Inside a robot's tank, a submerged pump lifts disinfectant to a small basin above it. Connect the two.

Heights are from the tank's underside; both barbs share one vertical axis.
- Pump barb: 8.4 mm across, pointing up, with its root at 59 mm.
- Basin elbow: the same barb, 16 mm long, pointing down, with its root at 291.5 mm.
- Ear clips for a 12 mm outside diameter close each end.
- The basin's wall stands 18 mm from the axis.
- Flow is 4 litres a minute at about 0.3 bar.
- The line lies in hydrogen peroxide or hypochlorous acid, and its mist, for its whole life.
- Technicians pull it off and refit it when they change the pump.
- One per robot; 300 a year.

The barbs face each other on one line, so a straight length of hose is enough. It is cut to 232.5 mm, the full distance between the two roots, and both barbs are covered completely.

I take silicone: it withstands the liquids, stays soft, and can be pulled off a barb and refitted. An 8 mm bore stretches by 0.4 mm over the barbs, which grips before the clips are closed. At 4 litres a minute the liquid moves at 1.3 m/s, an easy speed over so short a rise.

The wall is 2 mm, which gives the 12 mm outside diameter that the clips need. At 0.3 bar the stress in it is only about 0.06 MPa. The wall is there to keep the hose round and to give the clips something to squeeze. The basin's wall stays 12 mm clear of it. Square cuts let both ends seat against the roots.

The model, in OpenSCAD:

```openscad
// Hose, upright as fitted. Its lower end, at the pump barb's root, is z = 0: 59 mm above the tank's underside.

$fn = 96;

WALL = 3;
RING_Z = 270;
TANK = [236, 280, 430];
GASKET_SET = 2.5;
BASIN = [140, 164, 150];
BASIN_GAP = 6;
PUMP_H = 46;
PUMP_UP = 13;
HOSE_BORE = 8;
HOSE_D = 12;
BARB_ROOT = 10;
ELBOW_UP = 25;
FRAME_TOP = RING_Z - WALL;
TANK_Z = FRAME_TOP + WALL;
TANK_TOP = TANK_Z + TANK[2];
LID_Z = TANK_TOP + GASKET_SET;
BASIN_Z = LID_Z - BASIN_GAP - BASIN[2];
PUMP_Z = TANK_Z + PUMP_UP;
ELBOW_Z = BASIN_Z + ELBOW_UP;
HOSE_L = ELBOW_Z - BARB_ROOT - PUMP_Z - PUMP_H;
eps = 0.01;

module disc(d, z0, z1) {
    translate([0, 0, z0])
        cylinder(d = d, h = z1 - z0);
}

module tube(d, bore, length) {
    difference() {
        disc(d, 0, length);
        disc(bore, -eps, length + eps);
    }
}

tube(HOSE_D, HOSE_BORE, HOSE_L);
```
